- Job: join a chiller's coolant port to a pipe tee, and carry the tee. Each piping kit has two such joints.
- Datum: the chiller's port face. The port is Rc1/2 (ISO 7-1), square to that face.
- The tee's port faces it on the same axis. It is parallel Rp1/2, threaded 15 mm deep. The two faces may stand at most 29 mm apart.
- Both joints are sealed with PTFE tape and wrenched about 10.5 mm deep. The fitter must be able to turn the tee further to set its angle.
- Flow: 7 L/min, with negligible pressure loss.
- Pressure: 10 bar design, 15 bar leak test.
- Load: at worst one joint carries the whole 0.6 kg kit, with its weight 85 mm out from the port face.
- Coolant: water or 15% ethylene glycol, 5 to 40 °C. No rust, and no copper or zinc released.
- Quantity: 6,000 a year.

Two female 1/2 inch ports face each other, so the part is a short pipe with an R1/2 taper at each end. The tapers wedge in the ports, and tape fills the spiral gap. Both ends are alike, so it fits either way round.

Each useful thread is 13.2 mm long and the joint takes 10.5 mm. The remaining 2.7 mm is about one and a half turns for setting the tee's angle. At 38 mm overall, the nipple holds the faces 17 mm apart, inside the 29 mm allowed.

The 16 mm bore passes 7 L/min at 0.58 m/s, so the loss is negligible. It leaves about 1.1 mm under the thread's root at the tip, where 15 bar gives 1.5 x 8/1.1 = 11 MPa. The hanging kit bends the root at the port mouth by 500 N·mm/306 mm³ = 1.6 MPa.

I turn it from 316 tube, which suits the coolant and leaves no solid core to drill out. A plain band, 22 mm across and 4 mm long, separates the ends.

CAD program (build123d, mm):

```python
"""Port nipple, along z from the tip in the chiller's port; the port's face is at about z = 10.5."""

from collections import namedtuple
from build123d import *

Pipe = namedtuple("Pipe", "d core pitch gauge useful engaged")
HALF = Pipe(20.955, 18.65, 1.814, 8.2, 13.2, 10.5)
TAPER = 1 / 16
BEVEL = 0.4  # chamfer where a thread ends
TIP_CHAMFER = 1
Nipple = namedtuple("Nipple", "pipe d bore length")
PORT_NIPPLE = Nipple(HALF, 22, 16, 38)
BARREL_L = 4  # the plain middle
EDGE = 0.3  # lead-in chamfers


def crest(pipe, from_tip):
    """Major diameter of a male taper thread."""
    return pipe.d + (from_tip - pipe.gauge) * TAPER


def section(points, plane=Plane.XZ):
    """Half section of a round feature, from (diameter, length) points."""
    with BuildSketch(plane) as half:
        with BuildLine():
            Polyline([(d / 2, z) for d, z in points], close=True)
        make_face()
    return half.sketch


def male_end(pipe, length):
    """Outline of an R thread, from its tip."""
    d = crest(pipe, TIP_CHAMFER)
    return [(d - 2 * TIP_CHAMFER, 0), (d, TIP_CHAMFER), (crest(pipe, length), length)]


def nipple_end(size):
    barrel = (size.length - BARREL_L) / 2
    return male_end(size.pipe, barrel - BEVEL) + [(size.d, barrel)]


size = PORT_NIPPLE

end = [(size.bore, EDGE), (size.bore + 2 * EDGE, 0)] + nipple_end(size)
with BuildPart() as piece:
    revolve(section(end + [(d, size.length - z) for d, z in reversed(end)]), Axis.Z)

result = piece.part
```
